Two small range sensors warn an indoor robot of missing floor tiles. Each looks out through its nose cover, 210 mm above the floor, and needs a holder that fixes its aim.

Datum: a point on the cover's outer face; z points square out of the wall, y up along it.

- Cover: 3 mm ABS, leaning back 3°, curved to about 360 mm inside radius in plan. A slot 9 mm high, centred on the datum, runs past on both sides.
- Beam: through y = -1, z = 1, aimed 25° below z, which is 22° below level.
- Sensor: 22 mm wide, 10 mm high, 18 mm long, 6 g; its front is 9 mm back along the beam from that point. Its lead leaves at the back.
- An air duct begins 27 mm to one side.
- The sensor must be replaceable.

200 a year, for left and right alike.

Aim is what counts: from 210 mm up, one degree of error moves the spot on the floor by about 26 mm. So the angle is built into the piece and nothing is adjusted.

It is a block of printed PA12, 28 mm wide and 27 mm high, with its front shaped to the cover's inside and glued there. It reaches 19 mm up but only 8 mm down, because the sensor rises toward its back and most of the glue face lies above the slot.

A pocket of 22.4 × 10.4 mm runs through it, 25° off square to the wall. The sensor slides in from behind until its front meets two lips, one on each side; the window between them is 18 mm wide and leaves the beam free. The side walls are 2.8 mm thick. Spots of silicone hold the sensor, and peel off when it is changed. The pocket's 0.4 mm of play in height would let the sensor tip by about 1.3°, or 33 mm on the floor, so its front is pressed flat on both lips until the silicone has set.

CAD program (build123d, mm):

```python
"""Floor eye holder."""

import math
from functools import cache
from build123d import *

SIDES = (-1, 1)
Z = Vector(0, 0, 1)
CUT, KEEP = Mode.SUBTRACT, Mode.INTERSECT
WALL, DRAFT = 3, 3  # formed and printed covers
BOND = 0.1
HEM_Z, DECK_Z, DECK_ROUND = 56, 295, 64
NOSE_Y, NOSE_BOW, NOSE_CORNER_X, CORNER_R = -555, 19, 101, 90
HIP_X, HIP_Y = 240, -205
TAIL_X, TAIL_Y = 200, 136
SLOT_Z = 210
FLOOR_EYE_X = 92
FLOOR_EYE_DIP = 22
FLOOR_EYE = (22, 10, 18)


def polar(centre, r, degrees):
    return centre[0] + r * math.cos(math.radians(degrees)), centre[1] + r * math.sin(math.radians(degrees))


def facing(origin, z_dir, x_dir=None):
    return Plane(origin, x_dir=x_dir, z_dir=z_dir).location


def block(x0, x1, y0, y1, z0, z1, mode=Mode.ADD):
    """A box between the given faces."""
    with Locations(((x0 + x1) / 2, (y0 + y1) / 2, (z0 + z1) / 2)):
        Box(abs(x1 - x0), abs(y1 - y0), abs(z1 - z0), mode=mode)


LEAN = math.tan(math.radians(DRAFT))


def nose_outline(start, front, bow, corner_x, r, back):
    """A face that runs from start along a straight side, round a corner and across a bowed front, and is closed by the points of back."""
    centre = (corner_x, front + bow + r)
    side = math.degrees(math.atan2(start[1] - centre[1], start[0] - centre[0]) - math.acos(r / math.dist(start, centre)))
    fore = -90 + 2 * math.degrees(math.atan2(bow, corner_x))
    a, b, c = (polar(centre, r, angle) for angle in (side, (side + fore) / 2, fore))
    left = lambda p: (-p[0], p[1])
    with BuildSketch() as sketch:
        with BuildLine():
            Line(start, a)
            ThreePointArc(a, b, c)
            ThreePointArc(c, (0, front), left(c)) if bow else Line(c, left(c))
            ThreePointArc(left(c), left(b), left(a))
            Polyline(left(a), left(start), *map(left, back), *back[::-1], start)
        make_face()
    return sketch.face()


@cache
def base_plan(inset=0):
    """The base seen from above, at its hem."""
    with BuildSketch() as plan:
        add(nose_outline((HIP_X, HIP_Y), NOSE_Y, NOSE_BOW, NOSE_CORNER_X, CORNER_R, [(TAIL_X, TAIL_Y)]))
        fillet(plan.vertices().filter_by(lambda v: v.Y > HIP_Y - 1), CORNER_R)
        if inset:
            offset(amount=-inset)
    return plan.face()


@cache
def base_body(inset=0, below=0):
    """The solid that the base cover's outside bounds, or a layer inset from it."""
    with BuildPart() as body:
        extrude(Pos(Z=HEM_Z - below) * base_plan(inset * math.hypot(1, LEAN) - below * LEAN), DECK_Z - HEM_Z - inset + below, dir=Z)
        draft(body.faces().sort_by(Axis.Z)[1:-1], Plane.XY.offset(HEM_Z - below), DRAFT)
        fillet(body.edges().group_by(Axis.Z)[-1], DECK_ROUND - inset)
    return body.part


def on_base(x, y, z):
    """The place on the base cover's upright wall that is nearest to (x, y): z points out, y up."""
    rim = base_plan().outer_wire()
    foot = rim.closest_points(Vertex(x, y, 0))[0]
    along = rim.tangent_at(foot)
    out = along.cross(Z) * math.copysign(1, along.cross(Z).dot(foot - Vector(0, HIP_Y)))
    return facing(foot + Z * z - out * (z - HEM_Z) * LEAN, out + Z * LEAN, Z.cross(out))


FLOOR_EYES = [on_base(s * FLOOR_EYE_X, NOSE_Y + NOSE_BOW / 2, SLOT_Z) for s in SIDES]
FLOOR_RAY = Pos(0, -1, 1) * Rot(FLOOR_EYE_DIP + DRAFT, 0, 0)  # from there: z runs along the beam
FLOOR_EYE_SEAT = FLOOR_RAY * Pos(Z=-9 - FLOOR_EYE[2])


@cache
def make_floor_eye_holder():
    """Bonded inside the nose cover, behind its slot; the pocket aims the sensor."""
    wide, high, long = FLOOR_EYE
    with BuildPart() as holder:
        block(-wide / 2 - WALL, wide / 2 + WALL, -8, 19, -24, 0)
        add(FLOOR_EYES[1].inverse() * base_body(WALL + BOND), mode=KEEP)
        with Locations(FLOOR_EYE_SEAT):
            block(-wide / 2 - 0.2, wide / 2 + 0.2, -high / 2 - 0.2, high / 2 + 0.2, -10, long, CUT)
            block(-wide / 2 + 2, wide / 2 - 2, -high / 2 - 0.2, high / 2 + 0.2, 0, 2 * long, CUT)
    return holder.part


result = make_floor_eye_holder()
```
